A 25 kg spraying drone is built up on one part that closes the bottom of its round hull. Datum: hull centre, x towards the tail.

- Six arm clamps stand on it, at 30° and every 60° on. Each takes four M4 screws, 96 and 128 mm out along the arm and 19 mm either side.
- Six M4 pillars: radius 90 mm, every 60° from 0°.
- Landing gear below: M5 at x ±34 and ±58, y ±134.
- Tank hangers below: M5 at x ±60, y ±20 and ±56.
- Hull shell above, with a flat foot of 158 mm radius: six 2.9 mm screws at radius 150, at 30, 90, 160, 210, 270 and 330°.
- Board posts: M3 at x ±36, y ±24.
- Grommets for 12 mm holes at (122, ±26); a 16 mm socket at (−37, −64).
- A drifting landing puts 122 N sideways on one skid, 377 mm below.
- Spray that creeps in must run out. Hands touch the rim.
- 800 a year.

The landing gear sets the thickness. 122 N at 377 mm is a moment of 46 N m on one row of four bolts. In 4 mm of 6061-T6 I estimate 175 MPa, to be confirmed by test, against a yield of about 276 MPa. Stress goes with the inverse square of the thickness, so 3 mm would see about 311 MPa and yield.

Everything else is a flat pattern of holes, so the plate is laser cut from sheet, with no tooling. Clearance holes are 4.5 mm for M4, 5.5 for M5 and 3.4 for the M3 and shell screws. The grommets get 12.2 mm and the socket 16.2 mm.

The radius is 157 mm: enough to cover the shell's screws at 150 mm, yet inside the shell's foot. Three 4 mm holes on the centre line, at x = 0 and ±144, let water out. The lower edge of the rim is chamfered 0.4 mm on a mill, because hands meet it; the shell covers the upper edge. Anodising protects the plate from the spray.

The part in build123d (millimetres):

```python
"""Lower plate."""

import math
from build123d import *

CLEAR = {3: 3.4, 4: 4.5, 5: 5.5}  # clearance holes, ISO 273
ARM_ANGLES = (150, 90, 30, -30, -90, -150)  # degrees from the tail, anticlockwise from above
GAP_ANGLES = [angle + 30 for angle in ARM_ANGLES]
SHELL_SCREW_R = 150
ODD_SCREW = 10
LOWER_PLATE_T, LOWER_PLATE_R = 4, 157  # takes the landing loops' leverage: 175 MPa with half a g sideways on one skid
DRAIN_D, DRAINS = 4, [(144, 0), (0, 0), (-144, 0)]  # let out what creeps through the seams
SPACER_R = 90
GROMMET_HOLE = 12.2
GROMMET_SPOTS = [(122, 26), (122, -26)]  # red lead, black lead
LOOM_X = -37
LOOM_Y = -64
LOOM_HOLE = 16.2
ROOT_X = 112
ROOT_SCREW_X = 16
FOOT_SCREW_Y = 19
EDGE = 0.4
HOLDER_X = 46
HOLDER_BOLT_X = 12
BAR_Y = 134
HANGER_X = 60
HANGER_BOLT_YS = (20, 56)
POST_SPOT = (36, 24)


def polar(radius, angle):
    return radius * math.cos(math.radians(angle)), radius * math.sin(math.radians(angle))


def corners(x, y):
    return [(x, y), (-x, y), (-x, -y), (x, -y)]


def turned(points, angle):
    return [tuple(Vector(x, y).rotate(Axis.Z, angle))[:2] for x, y in points]


SADDLE_SCREWS = corners(ROOT_SCREW_X, FOOT_SCREW_Y)
SPACERS = [polar(SPACER_R, angle) for angle in GAP_ANGLES]
SHELL_SCREWS = [polar(SHELL_SCREW_R, angle) for angle in (ARM_ANGLES[0] + ODD_SCREW, *ARM_ANGLES[1:])]
HOLDER_BOLTS = [(HOLDER_BOLT_X, 0), (-HOLDER_BOLT_X, 0)]
LEG_BOLTS = [(x + dx, y) for x, y in corners(HOLDER_X, BAR_Y) for dx, _ in HOLDER_BOLTS]
HANGER_BOLTS = [(0, way * y) for way in (-1, 1) for y in HANGER_BOLT_YS]
BOARD_POSTS = corners(*POST_SPOT)


def at_arms(points):
    return [spot for angle in ARM_ANGLES for spot in turned([(ROOT_X + x, y) for x, y in points], angle)]


def holes(*patterns):
    """A sketch of round holes: (diameter, centres) for each size."""
    with BuildSketch() as sketch:
        for diameter, centres in patterns:
            with Locations(*centres):
                Circle(diameter / 2)
    return sketch.sketch


hanger_bolts = [(way * HANGER_X, y) for way in (-1, 1) for _, y in HANGER_BOLTS]
cuts = holes((CLEAR[4], at_arms(SADDLE_SCREWS) + SPACERS), (CLEAR[5], LEG_BOLTS + hanger_bolts), (CLEAR[3], SHELL_SCREWS + BOARD_POSTS), (GROMMET_HOLE, GROMMET_SPOTS), (LOOM_HOLE, [(LOOM_X, LOOM_Y)]), (DRAIN_D, DRAINS))
with BuildPart() as plate:
    with BuildSketch():
        Circle(LOWER_PLATE_R)
        add(cuts, mode=Mode.SUBTRACT)
    extrude(amount=LOWER_PLATE_T)
    chamfer(plate.faces().sort_by(Axis.Z)[0].outer_wire().edges(), EDGE)  # a hand meets this edge; the shell covers the upper one

result = plate.part
```
